A 12 mm steel ball supports the front of a 245 g tabletop robot, and this part keeps it in place while the robot drives, turns and is picked up. Taking the body's underside directly above the ball as datum, the ball's centre lies 5 mm below and the table 11 mm below; the ball pushes upward against a seat in the body itself, so this part takes only the ball's weight of 0.07 N and light sideways knocks. Two 2 × 8 mm screws enter the body 8.3 mm ahead of and behind the centre. The robot meets dust and lint on classroom tables, and 1,000 cages are needed a year.

The ball must turn freely but not fall out, so its room has a 6.3 mm radius, 0.3 more than the ball's. The mouth below is 9.5 mm wide. When the robot is lifted, the ball drops about half a millimetre and rests on that rim.

The cage is 9.6 mm high, which leaves 1.4 mm to the table. Any lower rim would scrape sooner; a higher one would open towards the ball's full width.

A 2.2 mm flange, 22 mm long, takes the two screws. Their heads need 4.4 mm of clearance, whose inner edge comes to 6.1 mm from the centre, already inside the ball's room. A 3.4 mm window at the front and rear opens the wall there cleanly instead of leaving ragged slivers.

PLA is enough for such small forces. It prints flange down, in 0.1 mm layers for a smooth room round the ball.

The part in CadQuery (millimetres):

```python
"""Caster cage. Origin in the middle of the face that bears on the bottom shell."""

import math
import cadquery as cq

UNDER = 11  # ground clearance
FIT, LEAD_IN = 0.2, 0.4  # corner cuts left at the end of each bevel, and the chamfer at the top of the ball's room
CLEAR_D = 2.3
HEAD_ROOM_D = 4.4
BALL_D = 12
BALL_PLAY = 0.3
CAGE_W, CAGE_L, CAGE_FLANGE_L, CAGE_FLANGE_T, CAGE_H, CAGE_BEVEL = 15.4, 14, 22, 2.2, 9.6, 1.5
CAGE_MOUTH_D, CAGE_SCREWS, CAGE_WINDOW_W, CAGE_WINDOW_H = 9.5, 16.6, 3.4, 5.4
SIDES = (-1, 1)


def both_sides(points):
    """The whole outline from its right half."""
    return [*points, *[(-u, v) for u, v in reversed(points)]]


def clipped(width, length, corner):
    """A rectangle with its corners cut at 45 degrees."""
    x, y = width / 2, length / 2
    return both_sides([(x - corner, -y), (x, corner - y), (x, y - corner), (x - corner, y)])


def bevelled(length, high):
    """A clipped block hanging from the XY plane, bevelled around its lower end."""
    block = cq.Workplane("XY").polyline(clipped(CAGE_W, length, CAGE_BEVEL)).close().extrude(CAGE_BEVEL - high)
    bevel = (
        cq.Workplane("XY", origin=(0, 0, CAGE_BEVEL - high))
        .polyline(clipped(CAGE_W, length, CAGE_BEVEL)).close()
        .workplane(offset=-CAGE_BEVEL)
        .polyline(clipped(CAGE_W - 2 * CAGE_BEVEL, length - 2 * CAGE_BEVEL, FIT)).close()
        .loft(ruled=True)
    )
    return block.union(bevel)


centre, room = BALL_D / 2 - UNDER, BALL_D / 2 + BALL_PLAY
cage = bevelled(CAGE_FLANGE_L, CAGE_FLANGE_T).union(bevelled(CAGE_L, CAGE_H))

# room for the ball, open at the top and narrowed to a lip at the mouth
lip = centre - math.sqrt(room ** 2 - (CAGE_MOUTH_D / 2) ** 2)
half_angle = math.acos(CAGE_MOUTH_D / 2 / room) / 2
ball_room = (
    cq.Workplane("XZ")
    .moveTo(0, 0)
    .lineTo(room + LEAD_IN, 0)
    .lineTo(room, -LEAD_IN)
    .lineTo(room, centre)
    .threePointArc(
        (room * math.cos(half_angle), centre - room * math.sin(half_angle)),
        (CAGE_MOUTH_D / 2, lip),
    )
    .lineTo(CAGE_MOUTH_D / 2, -CAGE_H)
    .lineTo(0, -CAGE_H)
    .close()
    .revolve(360, (0, 0, 0), (0, 1, 0))
)
cage = cage.cut(ball_room)

# screw holes through the flange, with room for the heads below it
screws = cq.Workplane("XY", origin=(0, 0, -CAGE_FLANGE_T)).pushPoints([(0, s * CAGE_SCREWS / 2) for s in SIDES])
cage = cage.cut(screws.circle(CLEAR_D / 2).extrude(CAGE_FLANGE_T))
cage = cage.cut(screws.circle(HEAD_ROOM_D / 2).extrude(-CAGE_H))

# round-ended windows below the flange
window_end = -CAGE_FLANGE_T - CAGE_WINDOW_H
window = (
    cq.Workplane("XZ")
    .moveTo(-CAGE_WINDOW_W / 2, -CAGE_FLANGE_T)
    .lineTo(CAGE_WINDOW_W / 2, -CAGE_FLANGE_T)
    .lineTo(CAGE_WINDOW_W / 2, window_end + CAGE_WINDOW_W / 2)
    .threePointArc((0, window_end), (-CAGE_WINDOW_W / 2, window_end + CAGE_WINDOW_W / 2))
    .close()
    .extrude(CAGE_L / 2, both=True)
)
cage = cage.cut(window)

result = cage
```
